A pool robot throws its filtered water out through two round openings in the lid. Each needs a mouth that finishes the opening and keeps fingers out.

- Seat in the lid: a cone opening outward at 25° to its axis, 35.5 mm in radius at 8 mm below the outer face and 39.2 mm at the face. The skin is 3 mm thick.
- Behind it lies a duct, free to 50 mm below the face and 40 mm from the axis.
- Flow: 16.5 m³/h through each, with little loss.
- A 12 mm probe must not pass.
- It stays in for life, and the lid is opened by hand daily.
- Sun, chlorine and salt.
- 5,000 a year.

The cone does the locating: a matching 25° flange drops in from outside, centres itself and gives a slanted face, about 3.3 mm wide, for cement. ASA suits the sun and bonds to a lid of the same plastic.

Below the flange a short tube runs to 22 mm under the face and carries five bars across its inner end. They are 2 mm wide at 11 mm pitch, so the gaps are 9 mm, and 10.4 mm at most beside the outer ones. Set that deep, they leave the mouth clean.

The bore is 66.8 mm at its narrowest. Less the bars, about 2,900 mm² stays open, so 16.5 m³/h passes at 1.6 m/s. All bars run one way and the tube tapers, so the ring leaves a mould parted at the flange without slides.

The model, in FreeCAD:

```python
"""Outlet ring."""

import math
import FreeCAD as App
import Part
from FreeCAD import Vector

DRAFT = 1
OUTLET_D = 70


def tan(degrees):
    return math.tan(math.radians(degrees))


def rect(x0, x1, y0, y1, z):
    """A closed rectangular wire at height z."""
    return Part.makePolygon([Vector(x0, y0, z), Vector(x1, y0, z), Vector(x1, y1, z), Vector(x0, y1, z), Vector(x0, y0, z)])


def section(corners):
    """A face through corners (r, z), to be revolved about z."""
    points = [Vector(x, 0, z) for x, z in corners]
    return Part.Face(Part.makePolygon(points + points[:1]))


r = OUTLET_D / 2
ring = section([(r - 1.6, -22), (r + 0.3, -22), (r + 0.45, -8), (r + 0.45 + 8.6 * tan(25), 0.6), (r + 0.4, 0.6),
                (r - 1.2, -5)]).revolve(Vector(0, 0, 0), Vector(0, 0, 1), 360)

# round the inner edge of the mouth
mouth = [e for e in ring.Edges if isinstance(e.Curve, Part.Circle) and abs(e.Curve.Radius - (r + 0.4)) < 0.001]
ring = ring.makeFillet(0.5, mouth)

# finger guard
inset = 6 * tan(DRAFT)
bars = []
for x in (-22, -11, 0, 11, 22):
    bar = Part.makeLoft([rect(x - 1, x + 1, -r, r, -22),
                         rect(x - 1 + inset, x + 1 - inset, -r + inset, r - inset, -16)], True, True)
    bars.append(bar.common(Part.makeCylinder(r - 0.5, 8, Vector(0, 0, -23))))

result = ring.fuse(bars).removeSplitter()
Part.show(result)
```
